Each robot arm stands at the end of a hollow, welded aluminium outrigger. We need its rear wall, left and right, 80 a year in all. Start from the side of the central spine, at the underside of the 6 mm top plate. The spine's side is 174 mm tall. The wall leaves it swept 20 degrees forward and follows the top plate's rear edge for 314 mm. The arm's axis is 260 mm out from the spine.

A 15 mm thick end block lies against the inner face from 236 mm along to the end. A 4 mm plate closes the box below: its middle is 161 mm down beside the spine and 52 mm down at 210 mm out. A cable mount, 19 mm square, sticks to the inside 102 mm along and 56 mm down. Arm and load weigh 55 N and add up to 25 N m in any direction. Keep it light, as the lift carries it.

The bending moment grows toward the spine: 55 x 0.26 + 25 = 39 N m at the root. So the wall is deep there and shallow at the tip, 174 mm down to 36 mm, with a straight sloping lower edge. I cut it by laser from 5 mm 6061, which welds well to the 6 mm and 4 mm plates it meets.

Two windows take out the middle, where little is carried. They leave a 32 mm strip along the top and at least 20 mm along the slope. If this wall took the whole moment alone, its strips would see under 10 MPa. The closing plate meets the wall about 10 mm above the lower edge, so there is a corner on both sides for the weld and the windows stay clear of it. Between the windows stands a 32 mm rib, on which the cable mount sits.

The end that meets the spine is cut back 1.8 mm for the sweep. The piece is flat, so the same one turned over makes the other side.

The part in FreeCAD (millimetres):

```python
"""Rear web, drawn flat: x runs out along the wall from the spine's side and y is up. y = 0 is the upper face of the 6 mm top plate, so the brief's starting point lies at y = -6."""

import math
import FreeCAD as App
import Part
from FreeCAD import Vector

SEAT_Y = 300
YOKE_T = 6
WEB_T = 5
SPINE = (100, 80)
REAR_LINE = ((116, 40), (224, 335))
ROOT_DEPTH, TIP_DEPTH = 180, 42
REAR_WINDOWS = [[(22, -38, 4), (86, -38, 4), (86, -114, 4), (22, -146, 4)], [(118, -38, 4), (235, -38, 4), (118, -98, 4)]]


def cos(a):
    return math.cos(math.radians(a))


def tan(a):
    return math.tan(math.radians(a))


def outline(points):
    """A polygon; a third number rounds that corner."""
    corners = [Vector(p[0], p[1], 0) for p in points]
    arcs, ends = [], []
    for i, p in enumerate(points):
        corner = corners[i]
        if len(p) > 2:
            r = p[2]
            back = (corners[i - 1] - corner).normalize()
            ahead = (corners[(i + 1) % len(corners)] - corner).normalize()
            half = back.getAngle(ahead) / 2
            inward = (back + ahead).normalize()
            first = corner + back * (r / math.tan(half))
            middle = corner + inward * (r / math.sin(half) - r)
            last = corner + ahead * (r / math.tan(half))
            arcs.append(Part.Arc(first, middle, last).toShape())
            ends.append((first, last))
        else:
            arcs.append(None)
            ends.append((corner, corner))
    edges = []
    for i, arc in enumerate(arcs):
        if arc:
            edges.append(arc)
        edges.append(Part.LineSegment(ends[i][1], ends[(i + 1) % len(ends)][0]).toShape())
    return Part.Face(Part.Wire(edges))


def web_sweep(line):
    (x0, y0), (x1, y1) = line
    return math.degrees(math.atan2(x1 - x0, y1 - y0))


def make_rear_web():
    a, length = web_sweep(REAR_LINE), math.dist(*REAR_LINE)
    start, knee = WEB_T * tan(a), (SEAT_Y - SPINE[1] / 2) / cos(a)
    thickness = Vector(0, 0, WEB_T)
    web = outline([(start, -YOKE_T), (length, -YOKE_T), (length, -TIP_DEPTH, 3), (knee, -TIP_DEPTH), (start, -ROOT_DEPTH)]).extrude(thickness)
    for window in REAR_WINDOWS:
        web = web.cut(outline(window).extrude(thickness))
    return web.translated(Vector(0, 0, -WEB_T / 2))


result = make_rear_web()
Part.show(result)
```
